Job: hold a 4 mm electrical lead against the outside of a plastic bowl in a vehicle's handle, so that it can't wander into the springs nearby.

Datum: centre of the fixing hole, on the face of a small platform; y across the platform, z up from it.

- Hole 6.3 mm wide in x and 4 mm in y, through a 3 mm wall.
- The platform drops off to a steep wall at about y -6.5; the lead runs along that wall, in x.
- Spring coils start at y -26; a rim lies 16 mm below the platform.
- Lead pressed in and pulled out by hand; clip pushed in without tools.
- -30 to +80 °C, 40,000 a year.

One springy strip can do both jobs, so I draw a single profile 6 mm wide. A 1.6 mm finger lies on the platform, bends over its edge and hangs down in front of the wall. It leaves about 5 mm for the lead, then curls in to a mouth of under 3 mm, so a 4 mm lead has to spring it open. The tip turns out again as a lead-in.

Under the foot is a split peg: two 0.8 mm prongs with 0.5 mm barbs that catch behind the wall, with 0.3 mm of float.

Acetal is springy enough for the finger and the prongs. Because finger and peg share one width, the part is moulded lying on its side in a plain two-part tool, and neither the hook nor the barbs need a slide.

CAD program (FreeCAD, mm):

```python
"""Harness clip. A springy finger on a split peg; it holds a lead of the vehicle against the bowl."""

from math import radians, sin, tan
import FreeCAD as App
import Part
from FreeCAD import Vector

DRAFT = 1
PLAY = 0.15
SHELL = 3  # wall of the bowl, which the peg passes through
SLOPE = tan(radians(DRAFT))
CLIP_W = 6
CLIP_T = 1.6
CLIP_R = 3
CLIP_LINE = (3.5, 0.8), (-12.5, 0.8), (-12.5, -7), (-9.5, -10.5), (-11, -13)
PEG, PRONG, PEG_FLOAT, BARB, BARB_L = 4, 0.8, 0.3, 0.5, 2.5

edge, catch = PEG / 2, -SHELL - PEG_FLOAT
tip = catch - BARB_L
outline = [(edge - PRONG, 0), (edge - PRONG - tip * SLOPE, tip), (edge - PLAY, tip),
           (edge + BARB, catch - BARB), (edge + BARB, catch), (edge, catch), (edge, 0)]
profile = Part.makePolygon([Vector(-CLIP_W / 2, y, z) for y, z in outline + outline[:1]])
prong = Part.Face(profile).extrude(Vector(CLIP_W, 0, 0))
prongs = [prong, prong.mirror(Vector(0, 0, 0), Vector(0, 1, 0))]

points = [Vector(-CLIP_W / 2, y, z) for y, z in CLIP_LINE]
edges = []
start = points[0]
for before, corner, after in zip(points, points[1:], points[2:]):
    back = (before - corner).normalize()
    ahead = (after - corner).normalize()
    half = back.getAngle(ahead) / 2
    arc_start = corner + back * (CLIP_R / tan(half))
    arc_end = corner + ahead * (CLIP_R / tan(half))
    arc_middle = corner + (back + ahead).normalize() * (CLIP_R / sin(half) - CLIP_R)
    edges.append(Part.LineSegment(start, arc_start).toShape())
    edges.append(Part.Arc(arc_start, arc_middle, arc_end).toShape())
    start = arc_end
edges.append(Part.LineSegment(start, points[-1]).toShape())
line = Part.Wire(edges)
finger = Part.Face(line.makeOffset2D(CLIP_T / 2).Wires[0]).extrude(Vector(CLIP_W, 0, 0))

result = finger.multiFuse(prongs).removeSplitter()
Part.show(result)
```
